- Carries one undriven wheel of a 10 t rail cart and turns with it.
- Datum: the wheel's middle. The wheel is 120 mm wide, bored 65 H7, with a keyway for a key 18 x 11 x 100.
- Bearings: two spherical roller bearings 50 x 90 x 23, centred at ±108 mm. Their inner rings must be held on the axle; the housings hold the outer ones.
- Lip seals for a 60 mm shaft run between wheel and bearings, in covers that reach in to ±76 mm.
- Closed covers leave room up to ±132 mm.
- Wheel load 28 kN at up to 30 rpm. The rail may lie 5 to 17 mm inward of the wheel's middle.
- Grease inside, grit outside. 120 a year.

The load turns round the axle with every revolution, so it is a fatigue case. With the rail 17 mm off, the inner bearing takes 28 x 125 / 216 = 16.2 kN. The moment under the wheel is greatest with the rail only 5 mm off, where that bearing takes 28 x 113 / 216 = 14.65 kN. From the wheel load alone, it is at most 14.65 kN x 103 mm = 1.51 kN m. Counting the keyed 65 mm seat as only 58 mm round, that is 79 MPa, which C45 bears.

I turn it from bar, 253 mm long, so it ends 5.5 mm short of each cover. Diameters step down from the middle. The wheel seat is 0.06 mm over size for a press fit, and a 76 mm collar on the inner side stops the wheel. Then come 60 mm for the seals and 50 mm journals, slightly over size, for the bearings.

Each inner ring rests on the 60 mm shoulder. A groove 47 mm across and 2.15 mm wide takes a circlip on its other side. The keyway is milled; seats are ground.

All five steps have a radius of 0.6 mm in their inside corners. A grinding wheel can't cut a sharp corner, and fatigue cracks would start there; 0.6 mm still clears the 1 mm chamfers of wheel and bearings.

CAD program (FreeCAD, mm):

```python
"""Idle axle."""

import math

import FreeCAD as App
import Part
from FreeCAD import Vector

WHEEL_W = 120
WHEEL_X = 580
WHEEL_BORE = 65
LEAD_IN = 1
BEARING_BORE = 50
BEARING_W = 23
BEARING_Z = 108
PRESS, JOURNAL_FIT = 0.06, 0.02  # ISO 286 s6 in the wheel, m6 in the bearings
COLLAR_D, COLLAR_W = 76, 12
WHEEL_SEAL, DRIVE_SEAL = (60, 80, 8), (45, 62, 8)  # DIN 3760 A: shaft, bore, width
GROOVE_D, GROOVE_W = 47, 2.15  # DIN 471 for a shaft of 50
SHOULDER, CLIP_Z = BEARING_Z - BEARING_W / 2, BEARING_Z + BEARING_W / 2
AXLE_END = CLIP_Z + 7
STEP_R = 0.6  # in the steps' inside corners; it clears the 1 mm chamfers of wheel and bearings
COUPLING_X = 350
COUPLING_L = 57
COUPLING_BORE, COUPLING_PRESS = 30, 0.045  # all coupling sizes serve only a driven axle; this one has no coupling
COUPLING_GAP = 6
SHAFT_END, SHAFT_SHOULDER = COUPLING_X - COUPLING_GAP / 2 - 1, COUPLING_X - COUPLING_GAP / 2 - COUPLING_L
STUB_END, STUB_SHOULDER = (WHEEL_X - 2 * COUPLING_X + x for x in (SHAFT_END, SHAFT_SHOULDER))
COUPLING_KEY_AT = 29
KEY_FROM_GAP = COUPLING_GAP / 2 + COUPLING_KEY_AT
WHEEL_KEY = (18, 11, 100, 7, 4.4)
COUPLING_KEY = (8, 7, 50, 4, 3.3)


def turned(points, rounds=()):
    """A body of revolution about z through points (radius, z); rounds: (number of a square corner, its radius)."""
    corners = [Vector(r, 0, z) for r, z in points]
    radii = dict(rounds)
    edges = []
    start = end = None
    for k, corner in enumerate(corners):
        arrive = leave = corner
        arc = None
        if k in radii:
            radius = radii[k]
            back = (corners[k - 1] - corner).normalize()
            ahead = (corners[(k + 1) % len(corners)] - corner).normalize()
            arrive, leave = corner + back * radius, corner + ahead * radius
            middle = corner + (back + ahead) * (radius * (1 - math.sqrt(0.5)))
            arc = Part.Arc(arrive, middle, leave).toShape()
        if end is None:
            start = arrive
        else:
            edges.append(Part.LineSegment(end, arrive).toShape())
        if arc:
            edges.append(arc)
        end = leave
    edges.append(Part.LineSegment(end, start).toShape())
    return Part.Face(Part.Wire(edges)).revolve(Vector(0, 0, 0), Vector(0, 0, 1), 360)


def ring(inside, outside, low, high):
    base = Vector(0, 0, low)
    return Part.makeCylinder(outside / 2, high - low, base).cut(Part.makeCylinder(inside / 2, high - low, base))


def key_seat(key, shaft):
    """The closed keyway in a shaft along z, at its top (+y)."""
    wide, high, long, deep, _ = key
    x, y, z = wide / 2, shaft / 2 - deep, (long - wide) / 2
    section = Part.Wire([
        Part.LineSegment(Vector(x, y, -z), Vector(x, y, z)).toShape(),
        Part.Arc(Vector(x, y, z), Vector(0, y, long / 2), Vector(-x, y, z)).toShape(),
        Part.LineSegment(Vector(-x, y, z), Vector(-x, y, -z)).toShape(),
        Part.Arc(Vector(-x, y, -z), Vector(0, y, -long / 2), Vector(x, y, -z)).toShape(),
    ])
    return Part.Face(section).extrude(Vector(0, high, 0))


def axle_steps(driven):
    """Diameter and outer end of each step, from the collar outward and from the collar inward."""
    journal = [(WHEEL_SEAL[0], SHOULDER), (BEARING_BORE + JOURNAL_FIT, AXLE_END)]
    stub = [(DRIVE_SEAL[0], STUB_SHOULDER), (COUPLING_BORE + COUPLING_PRESS, STUB_END)]
    return [(WHEEL_BORE + PRESS, WHEEL_W / 2), *journal], [(COLLAR_D, WHEEL_W / 2 + COLLAR_W), *journal, *(stub if driven else [])]


def stepped(steps):
    """The outline (radius, z) of shaft steps, each with a lead-in at its end."""
    points = []
    for (d, end), (after, _) in zip(steps, [*steps[1:], (0, 0)]):
        points += [(d / 2, end - LEAD_IN), (d / 2 - LEAD_IN, end), (after / 2, end)]
    return points


driven = False

outward, inward = axle_steps(driven)
collar = [(COLLAR_D / 2, -WHEEL_W / 2), (outward[0][0] / 2, -WHEEL_W / 2)]
part = turned([(r, -z) for r, z in reversed(stepped(inward))] + collar + stepped(outward), [(k, STEP_R) for k in (3, 6, 10, 13, 16)])  # the idle axle's five inside corners
for low in (CLIP_Z, -CLIP_Z - GROOVE_W):
    part = part.cut(ring(GROOVE_D, COLLAR_D, low, low + GROOVE_W))
part = part.cut(key_seat(WHEEL_KEY, WHEEL_BORE))
if driven:
    part = part.cut(key_seat(COUPLING_KEY, COUPLING_BORE).translated(Vector(0, 0, COUPLING_X + KEY_FROM_GAP - WHEEL_X)))

result = part
Part.show(result)
```
